- Needed: 200,000 a year, two per module, one along each side.
- Job: close the seam of a metal transceiver shell against 10 Gb/s noise, and hold the circuit board down on its ledges.
- It lies on one flat plane. Distances are x from the module's front and y from its centre.
- Front, x 13 to 24: a wall top from y 6.2 to 6.8. From x 24 to 27, the board's bare edge, same band.
- Middle, x 29 to 56.5: a wall top from y 7.75 to 9.17.
- Rear, x 58.5 to 62: the board's bare edge again, y 6.2 to 6.8.
- The metal lid above lies on the same plane and can be grooved up to 1.2 mm deep.
- Case temperature 0 to 70 °C.

The bead must conduct and stay springy, so it is silicone filled with nickel-graphite, transfer moulded to shape. The narrowest seat is 0.6 mm, which sets the bead's width. I make it 1.0 mm high, so that a groove 0.8 mm deep leaves 0.2 mm, or 20%, of squeeze.

It runs at y 6.5 over the front wall and board edge, swings out to y 8.1 along the side wall, and returns to y 6.5 at the rear. The bends have a 1 mm inside radius. The section is a plain rectangle with no top or bottom. Turned over, the same piece fits the other side, and one mould serves both.

The part in FreeCAD (millimetres):

```python
"""Seam gasket."""

import math

import FreeCAD as App
import Part
from FreeCAD import Vector

LEDGE_END = 27.5
REAR_LEDGE = 58
BEAD_W, BEAD_H, BEAD_R, BEAD_Y, BEAD_IN = 0.6, 1, 1, 8.1, 6.5
BEAD = [(13, BEAD_IN), (LEDGE_END - 0.5, BEAD_IN), (LEDGE_END + 1.1, BEAD_Y), (REAR_LEDGE - 1.1, BEAD_Y), (REAR_LEDGE + 0.5, BEAD_IN), (REAR_LEDGE + 3.7, BEAD_IN)]

# Mitre shift of each corner along x, for the 45 degree bends
half = BEAD_W / 2
mitre = half * math.tan(math.radians(22.5))
shifts = [0, -mitre, -mitre, mitre, mitre, 0]
upper = [Vector(x + s, y + half, 0) for (x, y), s in zip(BEAD, shifts)]
lower = [Vector(x - s, y - half, 0) for (x, y), s in zip(BEAD, shifts)]


def bends(shape):
    """Upright edges at the bends, without those at the two ends."""
    return [
        e for e in shape.Edges
        if abs(e.Vertexes[0].Z - e.Vertexes[-1].Z) > BEAD_H / 2
        and LEDGE_END - 1 < e.CenterOfMass.x < REAR_LEDGE + 1
    ]


outline = Part.makePolygon(upper + lower[::-1] + upper[:1])
gasket = Part.Face(outline).extrude(Vector(0, 0, BEAD_H))

# Inside of the bends, then the outside
inside = [e for e in bends(gasket) if BEAD_IN < e.CenterOfMass.y < BEAD_Y]
gasket = gasket.makeFillet(BEAD_R, inside)
outside = [e for e in bends(gasket) if not BEAD_IN < e.CenterOfMass.y < BEAD_Y]
gasket = gasket.makeFillet(BEAD_R + BEAD_W, outside)

result = gasket
Part.show(result)
```
